Ten shafts a year are needed to carry rope spools in a body-worn clutch unit. Heights are from the base plate's face. Two bearings of 8 mm bore sit at 2 to 7 and 46 to 51 mm; their inner rings are 10.6 mm across. Between them the shaft passes a clutch field with a 20 mm bore.

A 0.5 mm shim ring, 8 by 14, starts at 28.7 mm and sets the clutch's air gap. Above it come the spool, 8 mm bore and 15 mm long, and a spacer. The rope pulls sideways with 120 N at 38.2 mm. The spool's holding torque goes straight into the clutch, so a 2 by 2 by 10 key carries only a rewind spring's 65 N mm. That spring, a strip 8 mm wide and 0.25 thick, hooks into the shaft from 55 mm up. Sweat may reach it.

The rope bends the shaft between its bearings: 120 × 33.7 × 10.3 / 44 = 947 N mm. At the keyseat an 8 mm shaft then sees about 22 MPa, so the bearing bore can set the diameter. I turn it from 303 stainless, which cuts well, stands sweat and is barely magnetic beside the coil.

The middle is 10 mm across. Its lower shoulder rests on the inner ring and stays inside that ring's 10.6 mm, clear of the shield. Its upper shoulder carries the shim.

Above that step the shaft is 7.96 mm, so shim, spool, spacer and outer bearing slide on from one end. The keyseat is 10 by 2 mm and 1.2 deep. A 0.5 mm slit, 8 mm deep from the top, takes the spring's hook, and the strip drops in from above. The journals are ground in one chucking to keep them in line.

The part in build123d (millimetres):

```python
"""Spool shaft."""

from build123d import *

LOW = (Align.CENTER, Align.CENTER, Align.MIN)
CUT = Mode.SUBTRACT
BASE_T = 7
SHIM_T = 0.5  # chosen from 0.2 to 0.8 to set the air gap
BEARING_ID = 8
BEARING_W = 5
FIELD_H = 18
AIR_GAP = 0.2
ARMATURE_T = 3.5
LEAF_T = 0.5
SPOOL_FOOT = 5
DRUM_W = 8
SPOOL_LIP = 2
SPOOL_H = SPOOL_FOOT + DRUM_W + SPOOL_LIP
SHAFT_D = 10
SPACER_H = 1.8
SEAT_PLAY = 0.04
KEY_W = 2
KEY_L = 10
KEY_DEPTH = 1.2
CAP_T = 8
SPRING_W = 8
SLIT_W = 0.5
FIELD_TOP = BASE_T + FIELD_H
LEAF_Z = FIELD_TOP + AIR_GAP + ARMATURE_T
SPOOL_Z = LEAF_Z + LEAF_T
CAP_Z = SPOOL_Z + SPOOL_H + SPACER_H
COVER_Z = CAP_Z + CAP_T
SPRING_Z = COVER_Z + 1
SHAFT_FOOT, SHAFT_STEP, SHAFT_TOP = BASE_T - BEARING_W, SPOOL_Z - SHIM_T, SPRING_Z + SPRING_W


def shaft_profile():
    """Radius and height, from the foot up."""
    r, big, seat, c = BEARING_ID / 2, SHAFT_D / 2, (BEARING_ID - SEAT_PLAY) / 2, 0.4
    return [(r - c, SHAFT_FOOT), (r, SHAFT_FOOT + c), (r, BASE_T), (big, BASE_T), (big, SHAFT_STEP), (seat, SHAFT_STEP),
            (seat, SHAFT_TOP - c), (seat - c, SHAFT_TOP)]


with BuildPart() as part:
    with BuildSketch(Plane.XZ):
        Polygon((0, SHAFT_FOOT), *shaft_profile(), (0, SHAFT_TOP), align=None)
    revolve(axis=Axis.Z)
    with BuildSketch(Plane.YZ.offset(BEARING_ID / 2 - KEY_DEPTH)), Locations((0, SPOOL_Z + SPOOL_H / 2)):
        SlotOverall(KEY_L, KEY_W, rotation=90)
    extrude(amount=KEY_W, mode=CUT)
    with Locations((0, 0, SPRING_Z)):  # slit for the spring's inner hook
        Box(SHAFT_D, SLIT_W, SPRING_W, align=LOW, mode=CUT)

result = part.part
```
